- Leads a catheter sheath through the wall of a clear water tank, sealed and held.
- Datum: the wall's outer face, on the sheath's axis.
- The wall is acrylic, 5 or 10 thick, with a 14.2 hole.
- The sheath's end is 7 across.
- Sealed by an O-ring, 7 inside with a 2.5 cord.
- Held by a slit ferrule with a flange 12.6 × 1.5 that also shuts the ring's groove. A hand nut closes it: thread M14 × 1, nose 8 long, shoulder 17 across. The nut starts to grip with its nose 1 from the flange and its shoulder 0.5 from this part.
- The sheath may pull or push with 60 N before it slips.
- Salt water stands up to 27 above the axis.
- Made 20 times a year.

It must become one with an acrylic wall, so it is turned from acrylic rod and cemented in. A 14 mm spigot, 5 mm long, centres it in the hole and suits both wall thicknesses. The 20 mm body seats on the wall: 60 N on that ring of 156 mm² is 0.4 MPa, little for a cemented joint.

The bore steps up from the wall outward. First comes 7.2 mm, to guide the sheath. Then 11 mm over a length of 3 mm for the O-ring: it leaves 2 mm for a 2.5 mm cord, a squeeze of 20%. At 9 mm from the wall a step carries the ferrule's flange, which closes the groove.

Beyond it, the M14 × 1 thread is 8.5 mm long and leaves 3 mm of wall. The body ends 19 mm from the tank, where the nut's shoulder stops before it can crush the ferrule.

The model, in build123d:

```python
"""Gland boss."""

from build123d import *

PANE_T = 5
GLAND_D, GLAND_L, SPIGOT_D, GLAND_BORE, GLAND_THREAD, GLAND_ROOM, GLAND_DEPTH = 20, 19, 14, 7.2, 14, 11, 13
GLAND_THREAD_L = 8.5
GLAND_GROOVE = 3


def rounded(corners, mirrored=False):
    """A sketch through corners (u, v) or (u, v, radius); mirrored: they give the half at u > 0."""
    corners = [*corners, *[(-c[0], *c[1:]) for c in corners[::-1]]] if mirrored else corners
    with BuildSketch() as outline:
        area = sum(a[0] * b[1] - b[0] * a[1] for a, b in zip(corners, [*corners[1:], corners[0]]))
        Polygon(*[c[:2] for c in corners[::1 if area > 0 else -1]], align=None)
        for u, v, radius in (c for c in corners if len(c) == 3):
            fillet(outline.vertices().sort_by_distance((u, v, 0))[0], radius)
    return outline.sketch


def turned(steps, axis=Axis.X):
    """A solid of revolution through the points (along the axis, diameter)."""
    with BuildPart() as body:
        with BuildSketch(Plane.XZ):
            add(rounded([(a, d / 2) if axis == Axis.X else (d / 2, a) for a, d in steps]))
        revolve(axis=axis)
    return body.part


FERRULE_SEAT = GLAND_L - GLAND_DEPTH + GLAND_GROOVE  # a step in the boss: on it the ferrule's flange shuts the O-ring's groove

thread = GLAND_L - GLAND_THREAD_L

result = turned([(-PANE_T, GLAND_BORE), (-PANE_T, SPIGOT_D - 1), (0.5 - PANE_T, SPIGOT_D), (0, SPIGOT_D), (0, GLAND_D), (GLAND_L - 1, GLAND_D), (GLAND_L, GLAND_D - 2), (GLAND_L, GLAND_THREAD), (thread, GLAND_THREAD),
               (thread, GLAND_THREAD - 1), (FERRULE_SEAT, GLAND_THREAD - 1), (FERRULE_SEAT, GLAND_ROOM), (GLAND_L - GLAND_DEPTH, GLAND_ROOM), (GLAND_L - GLAND_DEPTH, GLAND_BORE)], Axis.Z)
```
